A drone's rear leg is a bare 16 mm tube that runs down and aft at 44°. It carries all landing loads and needs a streamlined cover. This is the cover's upper length. Datum: the tube's cross bolt.

- Top: meets a casting 13 mm below the datum, with an aerofoil outline 172 mm long and 26 mm thick. Its front edge lies 72 mm ahead of the datum, and the joint falls 5° towards the front.
- Bottom: meets the lower cover about 227 mm further down, where the outline is 104 x 20 mm. This joint is parallel to the top one, and its front edge lies 184 mm behind the datum. A 4.2 mm peg on the lower cover enters it, 70% back along the outline.
- The casting's round boss, 21 mm across, surrounds the tube for its first 46 mm.
- The cover must not turn on the tube. The casting offers a 4.6 mm slot and an M5 bolt, 52 mm behind the datum.
- Air at 30 m/s, rain, and hands that lift the aircraft.
- Lightness counts. 200 a year.

The tube does the structural work, so this is a thin hollow shell: 0.9 mm walls, closed at both ends, with one 1.5 mm rib near the top. Sintered PA12 makes the tapering, raked form with its inner sleeves in one piece. It is also tough enough to be grabbed.

Two sleeves inside grip the tube, one just below the casting's boss and one at the lower end. They are bored 16.3 mm for adhesive, with walls just under 1 mm. Spacing them apart holds the shell straight with little material. Above them a 21.5 mm bore clears the boss.

A round tube cannot stop the shell from turning, so a 4 mm tab rises from the top into the casting's slot, with a 5.4 mm hole for the M5 bolt.

Two 5 mm holes run down through the ends and the rib to let loose powder out. The rear one also receives the lower cover's peg. At the top the tab fills it, but for a 0.5 mm slit on each side; the powder there leaves by the boss's bore.

CAD program (CadQuery, mm):

```python
"""Upper blade: the cover's upper length. x runs forward, y to the left, and z up from the ground; the datum, the strut's cross bolt, is at (-4, 0, 385)."""

import math
import cadquery as cq

GLUE = 0.1
SLIP = 0.3
LEG_SKIN = 1.2
LEG_WALL = 0.9
LEG_RIB = 1.5
TAB_T = 4
MAIN_LEG = dict(origin=(0, 0, 372), lean=5, length=378, root=(68, -104, 26), tip=(-326, -385, 15.5), bolts=(-4, -56), bolt_z=385, bolt=5, vents=(0.15, 0.7))
STRUTS = [(16, 1.9, 340), (12, 1.5)]
STRUT_TOP = 394.3
STRUT_FOOT = 12
BLADE_SPLIT = 0.6  # a main blade is sintered in two lengths, which fit the powder bed; the joint is filled
BOSS_D, BOSS_L = 21, 46  # the strut's socket reaches so far from its bolt, down into the blade


def cos(degrees):
    return math.cos(math.radians(degrees))


def sin(degrees):
    return math.sin(math.radians(degrees))


def rod(a, b, d):
    return cq.Workplane(cq.Plane(a, normal=b - a)).circle(d / 2).extrude((b - a).Length)


def foil_squared(s):
    """The aerofoil: the square of its height at the share s of its chord."""
    return s * (1 - s) * (1.1 - min(max(s, 0), 1)) / 1.1 / (1 + max(-s, s - 1, 0))


FOIL_PEAK = math.sqrt(foil_squared(0.35))


def foil(lead, trail, thick, side, offset=0.0, rake=0.0, count=16):
    """One face of an aerofoil, as (along, across), from its leading edge. rake: the slope of its edges along the span."""
    def squared(s):
        return (thick / 2 / FOIL_PEAK) ** 2 * foil_squared(s)

    points = []
    for k in range(count + 1):
        s = (1 - cos(180 * k / count)) / 2
        high = math.sqrt(max(squared(s), 0))
        n = cq.Vector((squared(s + 1e-5) - squared(s - 1e-5)) / 2e-5 / (lead - trail), 2 * high, 0).normalized()
        out = offset * math.hypot(1, rake * n.x)
        points.append((lead - s * (lead - trail) + out * n.x, side * (high + out * n.y)))
    return points


def foil_wire(z, lead, trail, thick, offset=0.0, rake=0.0):
    edges = []
    for side in (1, -1):
        points = [cq.Vector(x, y, z) for x, y in foil(lead, trail, thick, side, offset, rake)][::side]
        edges.append(cq.Edge.makeSpline(points, parameters=[float(i) for i in range(len(points))]))
    return cq.Wire.assembleEdges(edges)


def leg_plane(leg):
    return cq.Plane(leg["origin"], xDir=(cos(leg["lean"]), 0, -sin(leg["lean"])), normal=(sin(leg["lean"]), 0, cos(leg["lean"])))


def leg_row(leg, z):
    """Leading edge, trailing edge and thickness, at z in the leg's plane (0 at its root, negative below)."""
    return [a + (a - b) * z / leg["length"] for a, b in zip(leg["root"], leg["tip"])]


def leg_rake(leg):
    return abs(sum(leg["root"][:2]) - sum(leg["tip"][:2])) / 2 / leg["length"]


def leg_body(leg, z0, z1, inset=0.0):
    """The leg's blade between two heights, less an inset."""
    wires, edge = [], LEG_SKIN * math.hypot(1, leg_rake(leg))
    for z in (z0, z1):
        lead, trail, thick = leg_row(leg, z)
        wires.append(foil_wire(z, lead - edge, trail + edge, thick - 2 * LEG_SKIN, LEG_SKIN - inset, leg_rake(leg)))
    return cq.Workplane(obj=cq.Solid.makeLoft(wires).moved(cq.Location(leg_plane(leg))))


def leg_point(leg, share, z):
    """The point at a share of the blade's chord, at z in the leg's plane."""
    lead, trail, _ = leg_row(leg, z)
    return leg_plane(leg).toWorldCoords((lead - share * (lead - trail), 0, z))


def leg_vents(leg, z0, z1, d=5):
    """The ways out for the powder, down a blade."""
    return [rod(leg_point(leg, share, z0), leg_point(leg, share, z1), d) for share in leg["vents"]]


def leg_blade(leg, ribs, sleeves, core):
    """A hollow blade, whose ribs and sleeves are bonded on the leg's core. ribs: at these shares of the leg's length; the first and the last are its ends."""
    top, *inner, foot = [-share * leg["length"] for share in ribs]
    webs = [cq.Workplane(leg_plane(leg)).workplane(offset=z).box(3000, 3000, LEG_RIB) for z in inner]
    hollow = leg_body(leg, foot + LEG_RIB, top - LEG_RIB, LEG_WALL)
    for part in webs + sleeves:
        hollow = hollow.cut(part)
    blade = leg_body(leg, foot + GLUE, top - GLUE).cut(hollow)
    for part in core + leg_vents(leg, top + 5, foot - 5):
        blade = blade.cut(part)
    return blade


STRUT_BOLT = cq.Vector(MAIN_LEG["bolts"][0], 0, MAIN_LEG["bolt_z"])
STRUT_WAY = (leg_point(MAIN_LEG, 0.38, -MAIN_LEG["length"]) - STRUT_BOLT).normalized()  # down the main leg's strut, from its cross bolt
STRUT_X = [(z - STRUT_BOLT.z) / STRUT_WAY.z for z in (STRUT_TOP, STRUT_FOOT)]
STRUT_JOINT = STRUT_X[0] + STRUTS[0][2]
TAB = [(-62, 390.5), (-75, 377), (-47, 374), (-47, 390.5)]  # for the rear bolt


def along_strut(x0, x1, d):
    return rod(STRUT_BOLT + STRUT_WAY * x0, STRUT_BOLT + STRUT_WAY * x1, d)


STRUT_ROOM = [along_strut(0, BOSS_L + 1, BOSS_D + 0.5), along_strut(0, STRUT_JOINT + 0.3, STRUTS[0][0] + SLIP), along_strut(0, STRUT_X[1], STRUTS[1][0] + SLIP)]

sleeves = [along_strut(a, b, STRUTS[0][0] + 2) for a, b in ((BOSS_L, BOSS_L + 50), (STRUT_JOINT - 45, STRUT_JOINT))]
tab = (
    cq.Workplane("XZ")
    .polyline(TAB)
    .close()
    .pushPoints([(MAIN_LEG["bolts"][1], MAIN_LEG["bolt_z"])])
    .circle(MAIN_LEG["bolt"] / 2 + 0.2)
    .extrude(TAB_T / 2, both=True)
)

result = leg_blade(MAIN_LEG, (0, 0.11, BLADE_SPLIT), sleeves, STRUT_ROOM).union(tab)
```
